- Task: hold three wires against the inner wall of a robot joint, so that movement elsewhere can't tug at their plugs.
- The wires are 2.4 mm thick and lie side by side on a flat wall at 2.5 mm pitch.
- Datum: a 3.4 mm hole in that wall. The middle wire runs 15 mm from it, square to the line between them.
- An M3 screw comes through the hole from outside the 4 mm wall. No spanner reaches the inside.
- A rubber pad 9 × 6 × 2 mm will be stuck on the holding face. The wires should sink 0.6 mm into it.
- Dry, indoors, constant vibration, about 60 °C.
- Needed: 3,600 a year, six in each arm.

The grip has to last through vibration and warmth, so I want a metal that stays springy and doesn't rust. That is a strip of phosphor bronze, 1.5 mm thick and 9.6 mm wide, laser cut, bent and tumbled to take off the edges.

The foot lies flat on the wall round the screw. A 45° joggle then lifts the finger so that its underside stands 3.8 mm off the wall. With the 2 mm pad under it, 1.8 mm is left for a 2.4 mm wire, which gives the 0.6 mm of sink. The foot's contact sets this height, not the fitter's hand. Both bends have a 3 mm inside radius, twice the thickness.

The finger ends 20 mm from the screw, so the 9 mm pad sits centred over the wires, which are 7.4 mm wide together. A 4.25 mm hole (+0.08, −0) in the foot takes a clinched M3 nut, since nobody can hold a loose one inside. The nut's shank is up to 4.22 mm thick, so a 4.2 mm hole would be too small. The hole's centre also needs at least 4.8 mm to the tail and both sides. That sets the tail at 4.8 mm and the width at 9.6 mm; a 9 mm strip would leave only 4.5 mm at each side.

The hole is cut at 3.8 mm and reamed to size after tumbling. The bend starts 2 mm from its edge and could pull it oval, and tumbling rounds the rim, which the nut needs sharp. The bronze is half hard, at most 80 HRB, because a steel nut won't bite in spring temper.

CAD program (CadQuery, mm):

```python
"""Cable clip. A strip whose foot is screwed down at the origin and whose raised finger presses a rubber pad on the wires."""

import math
import cadquery as cq

STRIP_T, STRIP_R, STRIP_ANGLE, STRIP_TAIL = 1.5, 3, 45, 4.8  # clips
CLIP_FOOT, CLIP_RISE, CLIP_LENGTH, CLIP_WIDE = 6, 3.8, 20, 9.6
# hole: +0.08, -0, reamed last, for a clinched M3 nut; its centre keeps 4.8 from the tail and both sides
CLIP_HOLE = 4.25

lean, mitre = CLIP_RISE / math.tan(math.radians(STRIP_ANGLE)), STRIP_T * math.tan(math.radians(STRIP_ANGLE / 2))
knee, wide = CLIP_FOOT + lean, STRIP_R + STRIP_T

clip = (
    cq.Workplane("XZ", origin=(0, CLIP_WIDE / 2, 0))
    .polyline([
        (-STRIP_TAIL, 0),
        (CLIP_FOOT, 0),
        (knee, CLIP_RISE),
        (CLIP_LENGTH, CLIP_RISE),
        (CLIP_LENGTH, CLIP_RISE + STRIP_T),
        (knee - mitre, CLIP_RISE + STRIP_T),
        (CLIP_FOOT - mitre, STRIP_T),
        (-STRIP_TAIL, STRIP_T),
    ])
    .close()
    .extrude(CLIP_WIDE)
)

# bends: corner (x, z) and its radius
for x, z, r in [
    (CLIP_FOOT, 0, wide),
    (knee, CLIP_RISE, STRIP_R),
    (knee - mitre, CLIP_RISE + STRIP_T, wide),
    (CLIP_FOOT - mitre, STRIP_T, STRIP_R),
]:
    clip = clip.edges("|Y").edges(cq.selectors.NearestToPointSelector((x, 0, z))).fillet(r)

result = clip.copyWorkplane(cq.Workplane("XY")).circle(CLIP_HOLE / 2).cutThruAll()
```
